A bent-tube carrying handle stands on the rear of a scanner's housing. This part joins its two legs to the housing. Sizes count from the middle between the legs, on the housing's flat top.

- Legs: 18 mm stainless tube, upright, at x = ±66 mm.
- Housing: two M6 threads, 9 mm deep, at x = ±24 mm.
- Room: 28 mm front to back, between a battery box and the housing's rear edge; 176 mm across; 40 mm high.
- Load: 250 N on the grip, 188 mm above the housing, upward or backward.
- The handle must come off for repair with ordinary tools.
- Used outdoors; 20 a year.

A backward pull is the hard case: 250 N x 188 mm = 47 N m tips the bar over its rear edge. The room allows 28 mm, and I use 24 mm. The two M6 screws then stand 12 mm from that edge and carry 47 / 0.012 / 2 = 2 kN each, well within an M6.

The bar is milled from 6061, 160 x 24 x 22 mm. Each leg drops into an 18.4 mm hole through the full height, so the bar's sides take the bending and not a weld. They are only 2.8 mm thick there, so the joint needs a proof pull.

An M5 screw enters from each end, passes through the tube and threads into the aluminium beyond it. It holds the leg against an upward pull and comes out with one key. The M6 heads are sunk 9 mm, below the top.

CAD program (CadQuery, mm):

```python
"""Handle bar."""

import math
import cadquery as cq

TUBE_D = 18
LOOP_FOOT = 66
BAR_L, BAR_W, BAR_H, BAR_SCREW, BAR_THREAD = 160, 24, 22, 24, 32
THREADS = {3: (0.5, 2.5, 3.4), 4: (0.7, 3.3, 4.5), 5: (0.8, 4.2, 5.5), 6: (1, 5, 6.6), 8: (1.25, 6.8, 9)}
HEADS = {3: (5.5, 2.5), 4: (7, 3), 5: (8.5, 4), 6: (10, 5), 8: (13, 6)}
LEAD_IN = 0.5


def tan(angle):
    return math.tan(math.radians(angle))


def end_hole(m, clearance_end, depth, point=140):
    """The screw hole and the tapped hole behind it, from the bar's +x end."""
    pitch, drill, clearance = THREADS[m]
    end = BAR_L / 2
    drill_end = end - depth - 2 * pitch
    return (
        cq.Workplane("XY", origin=(0, 0, BAR_H / 2))
        .polyline([
            (end, 0),
            (end, clearance / 2),
            (clearance_end, clearance / 2),
            (clearance_end, m / 2),
            (end - depth, m / 2),
            (end - depth, drill / 2),
            (drill_end, drill / 2),
            (drill_end - drill / 2 / tan(point / 2), 0),
        ])
        .close()
        .revolve(360, (0, 0), (1, 0))
    )


seat_d = TUBE_D + 0.4
thread_hole = end_hole(5, LOOP_FOOT, BAR_THREAD)

bar = (
    cq.Workplane("XY")
    .box(BAR_L, BAR_W, BAR_H, centered=(True, True, False))
    .edges("|Z")
    .fillet(5)
    .faces(">Z")
    .workplane()
    .pushPoints([(-LOOP_FOOT, 0), (LOOP_FOOT, 0)])
    .cskHole(seat_d, seat_d + 2 * LEAD_IN, 90)
    .faces(">Z")
    .workplane()
    .pushPoints([(-BAR_SCREW, 0), (BAR_SCREW, 0)])
    .cboreHole(THREADS[6][2], HEADS[6][0] + 1, 9)
    .cut(thread_hole)
    .cut(thread_hole.mirror("YZ"))
)

result = bar
```
